- A screw post behind thin plastic covers on a truck. No screw may show on the outside of the side covers.
- Eight stand between a side cover of 3 mm ABS and a steel side plate; the gap is 27. A 4.2 x 32 tapping screw comes from inside, through 15 mm of steel.
- Four sit under the top of an ABS hood, in pairs 32 apart. A 4.2 x 16 tapping screw comes from above, through 8 mm of sheet.
- Pull: up to 100 N each, when someone tugs at a cover.
- Indoors, 5 to 35 °C.
- 360 a year, all alike.

ABS glues well to ABS covers and expands with them, so the post is turned from ABS bar. A mould isn't worth it for a plain sleeve.

Its length is the gap, 27 mm, so the cover rests on the steel through its posts. The bore is 3.2 mm right through, a pilot for the 4.2 screw, and either end can face the cover. The long screw bites 17 mm deep and the short one 8 mm.

At 28 mm in diameter, two posts still fit side by side at 32 mm. The end face gives about 600 mm² of glue, so a 100 N tug loads it with less than 0.2 MPa.

CAD program (build123d, mm):

```python
"""Cover boss."""

from build123d import *

PILOT = 3.2  # for tapping screws of 4.2
SIDE_Y = 730
COVER_T = 3
COVER_Y1 = 760
BOSS_H = COVER_Y1 - COVER_T - SIDE_Y


def outline(*points, mirrored=None, mode=Mode.ADD):
    """A polygon; mirrored = "x" or "y" gives its other half across that axis."""
    points = [tuple(p)[:2] for p in points]
    points += [(x, -y) if mirrored == "x" else (-x, y) for x, y in points[::-1]] if mirrored else []
    if sum(a[0] * b[1] - a[1] * b[0] for a, b in zip(points, points[1:] + points[:1])) < 0:
        points.reverse()
    return Polygon(*points, align=None, mode=mode)


def lathe(profile):
    with BuildPart() as piece:
        with BuildSketch(Plane.XZ):
            outline(*profile)
        revolve(axis=Axis.Z)
    return piece.part


outer = 28
bore = PILOT
length = BOSS_H

result = lathe([(bore / 2, 0), (outer / 2, 0), (outer / 2, length), (bore / 2, length)])
```
